Choose and prepare the mains rectifier for a 380 W input stage that runs from 100 to 240 V. At 100 V it draws about 3.8 A, nearly sine-shaped.

It is cooled by a vertical aluminium face that is live. Datum: the board's upper face, on the vertical line through an M3 thread in that face, 19.25 up. Fins overhang from 24.6 up. The next component begins 16.9 to one side, and the face ends 20 to the other. The board has four 1.4 mm holes in a row, 5.08 apart and centred on the datum line, 3.8 in front of the face. The board is 1.6 thick.

The face may reach 100 °C. 20,000 a year, soldered along with the other parts.

Four single diodes would need four screws and four insulators on a live sink. A moulded in-line bridge needs one screw and is insulated already, so I buy a GBU type, rated 8 A and 800 V. The peak at 240 V is 340 V, and 8 A is about twice the current. The loss is near 3.5 A x 2 x 0.93 V = 6.5 W, and the flat back passes it to the sink.

The body is 22 mm wide and 3.5 mm thick. Its 3.4 mm hole sits on the thread, so its top ends 1.5 mm below the fins and its underside is 5.25 mm above the board.

The leads leave the body 2.3 mm from the sink, but the board's holes are 3.8 mm away. They are therefore formed before fitting: straight down for 2.7 mm, then 1.5 mm forward to the holes. The bend lies clear of the body, and the back can lie flat on the sink without straining the joints.

The model, in OpenSCAD:

```openscad
// Bridge rectifier.

$fn = 96;

HEIGHT = 41.5;
T = 1;
UNDER = HEIGHT - T;
BOARD_T = 1.6;
BOARD_Z = 5;
TOP = BOARD_Z + BOARD_T;
PITCH = 2.54;
SINK_H = UNDER - TOP;
FIN_T = 1.3;
FIN_PITCH = 4;
BACK_FINS = 4;
HEAD_FINS = 3;
FIN_Z = [for (k = [BACK_FINS + HEAD_FINS - 1 : -1 : 0]) SINK_H - k * FIN_PITCH]; // their upper faces
SEAT_Z = FIN_Z[2] + (FIN_PITCH - FIN_T) / 2;
// GBU: its thickness, its leads from its back, its underside
BRIDGE_T = 3.5;
BRIDGE_LEAD = 2.3;
BRIDGE_Z = SEAT_Z - 14;
BRIDGE_W = 22;
BRIDGE_TOP = SEAT_Z + 3.8;
BRIDGE_R = 2;
LEAD_L = BOARD_T + 1.2;
SHOULDER_L = 2.7;
BRIDGE = [[for (k = [0 : 3]) [2 * PITCH * (k - 1.5), -3.8]], 1.4];
eps = 0.01;

// The round ends of a part's leads, from under the board to `top` above it.
module leads(pattern, top = 1) {
    for (place = pattern[0])
        translate([place.x, place.y, -LEAD_L])
            cylinder(r = pattern[1] / 2 - 0.1, h = LEAD_L + top);
}

// Flat leads that leave a package's underside `back` from its back, and cross over to their holes below their shoulders.
module formed_leads(pattern, back, top) {
    leads(pattern);
    for (place = pattern[0]) {
        // the upper end reaches eps into the package
        path = [[-back, top + eps], [-back, top - SHOULDER_L], [place.y, 0.8]];
        outline = concat(
            [for (p = path) p - [0.3, 0]],
            [for (i = [len(path) - 1 : -1 : 0]) path[i] + [0.3, 0]]
        );
        translate([place.x - 0.4, 0, 0])
            rotate([90, 0, 90])
                linear_extrude(0.8)
                    polygon(outline);
    }
}

module package() {
    rotate([90, 0, 0])
        linear_extrude(BRIDGE_T)
            difference() {
                hull() {
                    translate([-BRIDGE_W / 2, BRIDGE_Z])
                        square([BRIDGE_W, 1]);
                    for (side = [-1, 1])
                        translate([side * (BRIDGE_W / 2 - BRIDGE_R), BRIDGE_TOP - BRIDGE_R])
                            circle(r = BRIDGE_R);
                }
                translate([0, SEAT_Z])
                    circle(r = 1.7);
            }
}

module bridge() {
    union() {
        package();
        formed_leads(BRIDGE, BRIDGE_LEAD, BRIDGE_Z);
    }
}

bridge();
```
